This cover closes the blind end of a twin-bore air actuator and lets two air paths cross without meeting. Datum: middle of the body's lower edge on the joint face; X across, Y up.

The body end is 50 x 34 mm, with M4 threads at (±8.5, 30) and (±17, 4), and side grooves at Y 9 and 22 that must stay open. A 1.5 mm plate lies flush with the joint face. Its outline is two 9.3 mm radius discs at (±11.75, 15.5) with a full-height bridge, and 4.2 mm radius ears at (±17.6, 27.8) on 7.6 mm necks to (±9, 15.5).

Behind it lies a rubber seal 1.5 mm thick, to be squeezed by a fifth. Its two loops, 6.3 mm wide, follow:
- (17.6, 27.8), (11, 18.3), (-6.5, 18.3)
- (-17.6, 27.8), (-14.7, 23.6), (-14.7, 13.5), (-11.3, 10.1), (9.5, 10.1)

A 1.5 mm tie joins them at X 5. Air runs inside each loop, up to 1 MPa, alternately. Thickness limit 12 mm; 2,000 a year.

The crossing paths need shaped grooves at three depths. Die casting in A380 gives them in one shot at this volume; only the joint face and screw holes are machined. Straight walls would drag on the die, so the grooves, the tie's gap, the channels and the 0.5 mm badge recess have 3° of draft, like the seat. Their widths are given at the mouth; the grooves are 6.47 mm wide at the floor and still take the 6.3 mm seal.

From the joint face inward come:
- a seat 1.5 mm deep for the plate, with 0.3 mm play all round
- two grooves 6.6 wide and 1.2 deep, which squeeze the 1.5 mm seal by a fifth
- a channel 2.2 wide and 1.3 deep along the middle of each groove, for the air

Together they take 4 mm of the 9.5 mm thickness and leave 5.5 mm behind the channels.

The loops are under pressure in turn, so each must be backed on its outside. A rib 1.6 mm wide at its top stands between the grooves, cut only by a 2.3 mm gap for the tie.

The M4 heads sink into 4.4 mm pockets that draw straight out, so the die needs no slides there. The outline stays 0.15 mm inside the body's, and notches 4.5 mm wide keep the switch grooves open.

The part in CadQuery (millimetres):

```python
"""End cover."""

import math
import cadquery as cq

CLEAR = {2.5: 2.9, 3: 3.4, 4: 4.3, 5: 5.5}
SIDES = (1, -1)
BODY_W = 50
BODY_H = 34
BORE_Z = 15.5
BORE_Y = 11.75  # each bore's distance from the middle
BORES = [(s * BORE_Y, BORE_Z) for s in SIDES]
PORT_Z = 27.8
GROOVE_Y = 22.5
GROOVE_ZS = (9, 22)
COVER_SCREWS = [(s * y, z) for y, z in ((8.5, 30), (17, 4)) for s in SIDES]
COVER_T, COVER_INSET, COVER_CORNER, COVER_EDGE, NOTCH_W = 9.5, 0.15, 0.8, 0.3, 4.5
DRAFT_OUT, DRAFT_IN = 1.5, 3
HEAD_POCKET_W, HEAD_POCKET_DEPTH, HEAD_POCKET_R = 8, 4.4, 0.5
BADGE_W, BADGE_H, BADGE_Y, BADGE_DEPTH = 13, 5, 4.2, 0.5
GASKET_FITTED = 1.2
GASKET_PLAY = 0.3
GASKET_R = 9.3
EAR_Y = 17.6
EAR_R = 4.2
NECK_END = (9, BORE_Z)
EARS = [(s * EAR_Y, PORT_Z) for s in SIDES]
NECK_ENDS = [(s * NECK_END[0], NECK_END[1]) for s in SIDES]
PLATE_T, PLATE_NECK_W = 1.5, 7.6  # clamped between the body's end and a seat in the end cover
CHANNEL_W, CHANNEL_DEPTH = 2.2, 1.3
LOOP_GROOVE_W = 6.6  # at the mouth; the draft leaves 6.47 at the floor for the 6.3 seal
RIB_W = 1.6
LOOP_TIE_ROOM = 2.3
UPPER_END = (-6.5, 18.3)
LOWER_X, LOWER_Y = (v - LOOP_GROOVE_W - RIB_W for v in UPPER_END)
CROSSOVERS = [[EARS[0], (11, UPPER_END[1]), UPPER_END],
              [EARS[1], (LOWER_X, 23.6), (LOWER_X, 13.5), (-11.3, LOWER_Y), (9.5, LOWER_Y)]]
LOOP_TIE = [(5, LOWER_Y), (5, UPPER_END[1])]
CORE_DEPTH, CORE_W, CORE_ROOT_R = 5, 3, 0.6  # coring that evens the walls
CORES = [[(-10.5, 3.2), (10.5, 3.2)], [(-3.2, 25), (3.2, 25)], [(0, 25), (0, 30.8)]]


def channels(paths, width):
    """Round-ended tracks along lines of points."""
    sketch = cq.Sketch()
    for path in paths:
        for (ax, ay), (bx, by) in zip(path, path[1:]):
            angle = math.degrees(math.atan2(by - ay, bx - ax))
            sketch = sketch.push([((ax + bx) / 2, (ay + by) / 2)]).rect(math.hypot(bx - ax, by - ay), width, angle)
        sketch = sketch.push(path).circle(width / 2)
    return sketch.reset().clean()


def plate_outline(grow=0):
    """Both bores with a bridge between them, and an ear round each passage."""
    return (
        channels(zip(EARS, NECK_ENDS), PLATE_NECK_W + 2 * grow)
        .push(BORES).circle(GASKET_R + grow)
        .push([(0, BORE_Z)]).rect(2 * BORE_Y, 2 * (GASKET_R + grow))
        .push(EARS).circle(EAR_R + grow)
        .reset().clean()
    )


def drafted(sketch, z, depth, taper=DRAFT_IN):
    """A drafted core standing on height z."""
    return cq.Workplane("XY", origin=(0, 0, z)).placeSketch(sketch).extrude(depth, taper=taper)


outline = (
    cq.Sketch()
    .push([(0, BODY_H / 2)])
    .rect(BODY_W - 2 * COVER_INSET, BODY_H - 2 * COVER_INSET)
    .reset().vertices().fillet(COVER_CORNER).reset()
    .push([(s * (GROOVE_Y + BODY_W) / 2, z) for s in SIDES for z in GROOVE_ZS])
    .slot(BODY_W - GROOVE_Y, NOTCH_W, mode="s")
    .reset()
)
cover = drafted(outline, 0, COVER_T, DRAFT_OUT).faces(">Z").edges().chamfer(COVER_EDGE)

# screw head pockets, open to the nearest long side
for x, y in COVER_SCREWS:
    pocket = [(x, y), (x, y + math.copysign(HEAD_POCKET_W, y - BORE_Z))]
    seat = drafted(channels([pocket], HEAD_POCKET_W), COVER_T - HEAD_POCKET_DEPTH, HEAD_POCKET_DEPTH, -DRAFT_IN)
    cover = cover.cut(seat.faces("<Z").edges().fillet(HEAD_POCKET_R))

badge = (
    cq.Sketch()
    .push([(0, BADGE_Y)]).rect(BADGE_W, BADGE_H)
    .reset().vertices().fillet(COVER_CORNER).reset()
)
cover = cover.cut(drafted(badge, COVER_T, -BADGE_DEPTH))

# drafted pockets with round roots in the inner face
for line in CORES:
    core = drafted(channels([line], CORE_W), 0, CORE_DEPTH)
    cover = cover.cut(core.faces(">Z").edges().fillet(CORE_ROOT_R))

# plate seat, seal grooves and air channels
cover = (
    cover
    .cut(drafted(plate_outline(GASKET_PLAY), 0, PLATE_T))
    .cut(drafted(channels(CROSSOVERS, LOOP_GROOVE_W), PLATE_T, GASKET_FITTED))
    .cut(drafted(channels([LOOP_TIE], LOOP_TIE_ROOM), PLATE_T, GASKET_FITTED))
    .cut(drafted(channels(CROSSOVERS, CHANNEL_W), PLATE_T + GASKET_FITTED, CHANNEL_DEPTH))
)

screw_holes = cq.Workplane("XY").pushPoints(COVER_SCREWS).circle(CLEAR[4] / 2).extrude(COVER_T)

result = cover.cut(screw_holes)
```
